In a robot's two-stage wheel gearbox this gear takes the drive from the motor's 16-tooth pinion, module 1, 20 degrees, 40 mm away, and slows it 4:1. It is pressed onto a 12.02 mm shaft, up against a shoulder, with a 4 mm wide, 8 mm long round-ended key that stands 1.5 mm out. The case cover lies 10 mm from that shoulder. On the other side, 1 mm past the shoulder, an 87 mm gear turns on a parallel shaft 51 mm away, and that gear's 24 mm hub runs alongside. Torque peaks at 2.6 N m, in both directions, in grease. Four gearboxes are built a year.

The ratio gives 64 teeth, 66 mm over the tips. That leaves 6 mm to the neighbouring hub. Tooth load is 2.6 / 0.032 = 81 N, light for an 8 mm face.

Axial room is what is short. The gear is 9 mm long in all: 8 mm of teeth and a 24 mm hub that stands 1 mm proud. The hub seats on the shoulder and holds the teeth 2 mm from the large gear, while 1 mm is left to the cover. The press fit, 0.02 mm on the 12 mm bore, keeps it there.

The key is the most loaded spot. It carries 2.6 / 0.006 = 433 N on 4 × 1.5 mm of straight flank, 72 MPa. Steel takes that easily, and 16MnCr5 can be case-hardened for the teeth.

The blank is turned, drilled, broached and hobbed, and the bore is ground after hardening. Six 12 mm holes on a 40 mm circle take out about 43 g and leave nearly 5 mm of rim under the teeth.

The model, in CadQuery:

```python
"""Idler gear. z = 0 is the toothed face by the case cover; the hub's end, at z = 9, seats on the shaft's shoulder."""

import math
import cadquery as cq

MODULE, BACKLASH = 1, 0.08
IDLER_TEETH = 64
B6001 = (12, 17.1, 28, 8)
AXLE = B6001[0]
GEAR_HUB_D = 24
IDLER_FACE = 8
IDLER_HUB = 9
KEY = 4
KEYWAY_TOP = AXLE / 2 + 1.8


def sin(degrees):
    return math.sin(math.radians(degrees))


def cos(degrees):
    return math.cos(math.radians(degrees))


def polar(radius, degrees):
    return radius * cos(degrees), radius * sin(degrees)


def gear_outline(teeth):
    """Involute teeth of 20 degrees, the first on the x axis."""
    pitch = MODULE * teeth / 2
    base, tip, root = pitch * cos(20), pitch + MODULE, pitch - 1.25 * MODULE
    involute = lambda r: math.sqrt((r / base) ** 2 - 1) - math.acos(base / r)
    half = lambda r: math.degrees((math.pi * MODULE / 2 - BACKLASH) / (2 * pitch) + involute(pitch) - involute(r))
    middle = (root + tip) / 2
    step = 360 / teeth
    outline = cq.Workplane("XY").moveTo(*polar(root, -half(root)))
    for k in range(teeth):
        angle = k * step
        outline = (
            outline
            .threePointArc(polar(middle, angle - half(middle)), polar(tip, angle - half(tip)))
            .lineTo(*polar(tip, angle + half(tip)))
            .threePointArc(polar(middle, angle + half(middle)), polar(root, angle + half(root)))
            .threePointArc(polar(root, angle + step / 2), polar(root, angle + step - half(root)))
        )
    return outline.close()


LIGHTENING = (40, 12)  # circle and diameter of six holes

hub = (
    cq.Workplane("XY")
    .circle(GEAR_HUB_D / 2)
    .extrude(IDLER_HUB)
    .faces(">Z").edges().chamfer(0.3)
)

keyway = cq.Workplane("XY").box(KEYWAY_TOP, KEY, IDLER_HUB, centered=(False, True, False))

holes = (
    cq.Workplane("XY")
    .polarArray(LIGHTENING[0] / 2, 0, 360, 6)
    .circle(LIGHTENING[1] / 2)
    .extrude(IDLER_FACE)
)

gear = (
    gear_outline(IDLER_TEETH)
    .extrude(IDLER_FACE)
    .union(hub)
    .faces("<Z").workplane().hole(AXLE)
    .edges(cq.selectors.RadiusNthSelector(0)).chamfer(0.4)  # both ends of the bore
    .cut(keyway)
    .cut(holes)
)

result = gear
```
